In the press's main gearbox a worm drives a bronze rim, and this hub carries the rim on the turret's shaft. It runs in oil at 40 rpm and passes on 687 N m, with peaks of 1,030 N m. Forty a year.

Heights from the rim's middle plane:
- **Shaft:** 85 mm seat, with a key 22 mm wide and 70 mm long, centred on that plane and standing 5 mm proud. A 100 mm collar ends at -40, and a 100 mm spacer sleeve starts at +40. The hub is clamped between them.
- **Rim:** 56 mm wide. Its web is 16 mm thick, from -8 to +8, with a 132 mm bore and six 11 mm holes on a 154 mm circle. On both sides of it the rim is hollowed to 176 mm. Its screws go in from above.

The rim must run true and be replaceable.

Only the teeth need bronze, so the hub can be iron. Continuous-cast bar is sound throughout and cheap in this thickness, and at 40 a year it is simply turned, tapped and broached.

- **Length:** 80 mm fills the space between collar and spacer, so the hub is clamped and cannot creep along the shaft.
- **Flange:** 174 mm across, it fits into the rim's 176 mm hollow and bears on the underside of the web. It is 20 mm thick, which gives the six M10 screws a thread of twice their diameter.
- **Spigot:** 132 mm across and 16 mm long, it centres the rim's web. It is turned to j6, and the rim's designer is asked to bore the web to 132 H7. That leaves 0.05 mm of play at most, which lets the rim run out by no more than 0.05 mm, and the rim can still be tapped off. A loose spigot of 131.9 mm would have 0.1 mm of play, and let the rim sit 0.05 mm off centre and run out by 0.1 mm.
- **Keyway:** at 687 N m the key pushes with 687 / 0.0425 = 16.2 kN. On 48 × 5 mm of straight flank that is 67 MPa, and 101 MPa at the peak. Iron bears this well, since it is compression.
- **Body:** 124 mm across, it leaves 13 mm of iron round the keyway.

The part in OpenSCAD (millimetres):

```openscad
// Wheel hub.

$fn = 192;

eps = 0.01;

HUB_W = 80;
HUB_D = 124;
FLANGE_D = 174;
FLANGE_Z = -28;
RIM_WEB = 16;
RIM_BORE = 132;
WHEEL_SEAT = 85;
EDGE = 1;
KEY = [22, 14, 9];  // DIN 6885: width, height, depth

// The point at that radius and angle, clockwise from -y as seen from above.
function polar(r, angle) = [-r * sin(angle), -r * cos(angle)];

RIM_SCREWS = [for (a = [0:60:300]) polar(77, a)];

// A cylinder from z0 to z1 at each point.
module bore(d, z0, z1, at) {
    for (p = at)
        translate([p[0], p[1], z0])
            cylinder(d = d, h = z1 - z0);
}

// A sleeve along z with a flange, a rim seat and chamfered ends.
module sleeve() {
    r = HUB_D / 2;
    h = WHEEL_SEAT / 2;
    z = HUB_W / 2;
    seat = RIM_BORE / 2;  // turned to j6, for a rim bored to H7

    rotate_extrude()
        polygon([
            [r - EDGE, -z],
            [r, -z + EDGE],
            [r, FLANGE_Z],
            [FLANGE_D / 2, FLANGE_Z],
            [FLANGE_D / 2, -RIM_WEB / 2],
            [seat, -RIM_WEB / 2],
            [seat, RIM_WEB / 2],
            [r, RIM_WEB / 2],
            [r, z - EDGE],
            [r - EDGE, z],
            [h + EDGE, z],
            [h, z - EDGE],
            [h, -z + EDGE],
            [h + EDGE, -z]
        ]);
}

module keyway(d, z0, z1) {
    width = KEY[0];
    height = KEY[1];
    depth = KEY[2];
    translate([0, -width / 2, z0 - eps])
        cube([d / 2 - depth + height + 0.3, width, z1 - z0 + 2 * eps]);
}

difference() {
    sleeve();
    keyway(WHEEL_SEAT, -HUB_W / 2, HUB_W / 2);
    bore(10, -HUB_W / 2, 0, RIM_SCREWS);
}
```
